- Joins a lifting arm to its hinge shaft and carries the friction brake that keeps the arm up.
- Datum: the outer face of the arm's cover, an aluminium wall 5 mm thick with a 20 mm hole on the pivot axis. The wall may be drilled.
- Fixed head: its face is 26 mm from the datum. A bush flange, 22 mm across, stands 1 mm out of it.
- Shaft: 12 mm, with a shoulder 24.5 from the datum and a key 4 x 4 x 22 standing 1.5 mm out. It ends 3 mm behind the datum, inside the cover, and is tapped there for an M4 screw with a washer 18 x 3.
- Brake, from the head outward: lining 2 mm with a 25 mm bore; steel washer 3 mm, bore 20.2 with two flats 17.1 apart; disc spring 40 x 20.4, fitted height 1.5, 950 N. The washer must turn with the arm against 5.5 N m.
- Load: 150 N on the grip 315 mm out, plus the arm's weight: 49 N m.
- Copper dust; brake dry.
- 60 a year.

Arm, shaft and brake all meet here within 26 mm, so one turned piece does three jobs.

- A flange 44 mm across bolts to the cover with four M4 screws on a 17.5 mm radius. 49 N m puts 49 / (4 x 0.0175) = 700 N on each. A 4 mm spigot centres the hub in the cover's hole.
- The nose is 19.9 mm and guides the spring. The shoulder behind it lies 19.5 mm from the cover, where the spring's fitted height comes to 1.5 mm.
- Flats 16.9 mm apart turn the brake's washer. They stand at right angles to the keyway: over it the wall is 2.15 mm, and under a flat only 0.65 would be left.
- The nose ends on the shaft's shoulder, 0.5 mm short of the bush. The spigot stands 1 mm past the shaft's end, so the end screw's washer bears on it and holds the hub there against the spring's 950 N.
- The key carries what the brake leaves, 43.6 N m: 7.3 kN on 18 x 1.5 mm, about 270 MPa. Hence 42CrMo4, nickel-plated.

The model, in CadQuery:

```python
"""Pivot hub. Along z from the arm's side; its nose carries the friction brake and seats on the shaft's shoulder."""

import cadquery as cq

LEFT, RIGHT = -1, 1
SIDES = (LEFT, RIGHT)
COLUMN_X = 67
HEAD_W = 56
PIVOT_D = 12
BUSH_FLANGE_T = 1
ARM_X = -35
ARM_W = 48
HUB_D, HUB_T, HUB_SPIGOT, HUB_SCREW_R, HUB_NOSE_D, HUB_FLATS = 44, 6, 20, 17.5, 20, 16.9
LINING_T = 2
PRESSURE_T = 3
SPRING_H = 1.5
HUB_X = ARM_X + ARM_W
HEAD_X = (COLUMN_X - HEAD_W / 2, COLUMN_X + HEAD_W / 2)
HUB_SEAT = HEAD_X[0] - HUB_X - LINING_T - PRESSURE_T - SPRING_H
HUB_L = HEAD_X[0] - HUB_X - BUSH_FLANGE_T - 0.5
HUB_SPIGOT_L = 4
HUB_KEY_W = 4
HUB_KEYWAY = 1.8

end, spigot, nose = -HUB_SPIGOT_L, (HUB_SPIGOT - 0.05) / 2, (HUB_NOSE_D - 0.1) / 2
hub = (
    cq.Workplane("XZ")
    .polyline([(0, end), (spigot - 0.5, end), (spigot, end + 0.5), (spigot, 0), (HUB_D / 2, 0), (HUB_D / 2, HUB_T - 0.5), (HUB_D / 2 - 0.5, HUB_T), (14, HUB_T), (14, HUB_SEAT),
               (nose, HUB_SEAT), (nose, HUB_L), (0, HUB_L)])
    .close()
    .revolve(360, (0, 0, 0), (0, 1, 0))
)

bore = cq.Workplane("XY", origin=(0, 0, end)).circle(PIVOT_D / 2).extrude(HUB_L - end)
keyway = cq.Workplane("XY", origin=(0, 0, end)).box(
    PIVOT_D / 2 + HUB_KEYWAY, HUB_KEY_W, HUB_L - end, centered=(False, True, False)
)
flats = (
    cq.Workplane("XY", origin=(0, 0, HUB_SEAT))
    .pushPoints([(0, side * (HUB_FLATS + HUB_NOSE_D) / 4) for side in SIDES])
    .rect(HUB_NOSE_D, (HUB_NOSE_D - HUB_FLATS) / 2)
    .extrude(HUB_L - HUB_SEAT)
)
screws = cq.Workplane("XY").polarArray(HUB_SCREW_R, 45, 360, 4).circle(4 / 2).extrude(HUB_T)

result = hub.cut(bore).cut(keyway).cut(flats).cut(screws)
```
